Across the sloping front of a small indoor robot, a plate is needed to tie the two frame sides together and let cooling air in through at least 600 mm² of openings. The sides' inner faces are 136 mm apart. Taking the middle of the plate's outer face as datum, each side offers two M3 screw holes, 6.5 mm up and down the slope and 7 mm behind that face; the screws come from outside, and nobody can hold a nut inside once the frame is closed. The tracks stand further forward and take a bump against a wall, but they are 150 mm apart, and a chair leg can come between them and strike the plate's lower edge at 0.46 m/s, with the loaded robot's 3.2 kg behind it. Otherwise the plate only keeps the sides square when one track pulls 23 N more than the other. The yearly need is 200.

With no hand inside the frame, the threads must belong to the plate. I fold a 12 mm tab back at each end and give it two 4.2 mm holes for M3 clinch nuts. At 7 mm from the outer face a nut of 6.3 mm diameter starts 3.85 mm back, just clear of the bend, which ends at 3 mm.

The plate is 1.5 mm aluminium 5052-H32, laser-cut and folded with a 1.5 mm inside radius. The 30 mm long tabs bear flat on the sides, and that holds the corners square.

Three slots 3.2 mm wide, 82, 90 and 82 mm long at 8 mm pitch, open about 800 mm² for air. They run across the robot, so strips of metal continue from tab to tab between them. There are also two 8.5 mm holes, 110 mm apart. The lower edge runs out to a shallow point, 7.5 mm at the middle. A chair leg meets it there with 0.5 × 3.2 × 0.46² = 0.34 J. The strip below the lowest slot, 82 mm long and 6 to 13 mm wide, gives way at about 85 N, so such a blow can bend it in by up to 4 mm. The tabs still hold the sides, and the slots stay open.

The model, in build123d:

```python
"""Nose plate. It lies on its outer face, whose middle is the origin; +z points into the robot and +y down the slope."""

import math
from build123d import *

SIDES = (1, -1)
CLINCH_HOLE = 4.2
SLOT_W = 3.2
SHEET_T = 1.5
INNER_X = 68
TAB_H, TAB_SCREW_H = 12, 7  # the screws stand off the bend for their nuts
PLATE_X = INNER_X - 2 * SHEET_T  # a cross plate is flat as far as this
NOSE_L = 30
NOSE_SCREWS = (-6.5, 6.5)
NOSE_POINT_X, NOSE_POINT_H, NOSE_BROW_X, NOSE_BROW_H = 46, 7.5, 41, 2
GRILLE_PITCH, GRILLE_L, LAMP_X, LAMP_D = 8, (82, 90, 82), 55, 8.5


def outline(corners):
    """A face through corners (x, y, radius)."""
    with BuildSketch() as sketch:
        Polygon(*[c[:2] for c in corners], align=None)
        for x, y, radius in corners:
            if radius:
                fillet(sketch.vertices().sort_by_distance((x, y, 0))[0], radius)
    face = sketch.face()
    return face if face.normal_at().Z > 0 else -face


def holes(places, d):
    with Locations(*places):
        Circle(d / 2, mode=Mode.SUBTRACT)


def slot(a, b, width=SLOT_W):
    """A round-ended slot from end a to end b."""
    run = Vector(b) - Vector(a)
    with Locations((Vector(a) + Vector(b)) / 2):
        SlotOverall(run.length, width, rotation=math.degrees(math.atan2(run.Y, run.X)), mode=Mode.SUBTRACT)


def flange(t, edge, bores=()):
    """A right-angle bend along x and its leg. The leg's outside is y = 0, the plate's outside z = 0; edge lists the leg's free corners (x, z, radius) from low x to high."""
    x0, x1 = edge[0][0], edge[-1][0]
    with BuildPart() as part:
        with BuildSketch(Plane.YZ.offset(x0)):
            with Locations((2 * t, 2 * t)):
                Circle(2 * t)
                Circle(t, mode=Mode.SUBTRACT)
            Rectangle(2 * t, 2 * t, align=(Align.MIN, Align.MIN), mode=Mode.INTERSECT)
        extrude(amount=x1 - x0)
        with BuildSketch(Plane.XZ):
            add(outline([(x0, 2 * t, 0), *edge, (x1, 2 * t, 0)]))
            for x, z, d in bores:
                holes([(x, z)], d)
        extrude(amount=-t)
    return part.part


def straight(width, height, corner=2):
    return [(-width / 2, height, corner), (width / 2, height, corner)]


def cross_plate(face, length, screws):
    """A plate between the side plates, with a tab for two clinch nuts bent up at each end."""
    with BuildPart() as part:
        extrude(face, SHEET_T, dir=(0, 0, 1))
        for side in SIDES:
            with Locations(Location((side * INNER_X, 0, 0), (0, 0, side * 90))):
                add(flange(SHEET_T, straight(length, TAB_H), [(side * y, TAB_SCREW_H, CLINCH_HOLE) for y in screws]))
    return part.part


def grille():
    for row, length in zip((-1, 0, 1), GRILLE_L):
        slot((-length / 2, row * GRILLE_PITCH), (length / 2, row * GRILLE_PITCH))


half = NOSE_L / 2
side = [(NOSE_BROW_X - NOSE_BROW_H, -half - NOSE_BROW_H, 1), (NOSE_BROW_X, -half, 1), (PLATE_X, -half, 0), (PLATE_X, half, 0), (NOSE_POINT_X, half, 3)]
with BuildSketch() as face:
    add(outline([*side, (0, half + NOSE_POINT_H, 3), *[(-x, y, r) for x, y, r in side[::-1]]]))
    grille()
    holes([(s * LAMP_X, 0) for s in SIDES], LAMP_D)

result = cross_plate(face.sketch, NOSE_L, NOSE_SCREWS)
```
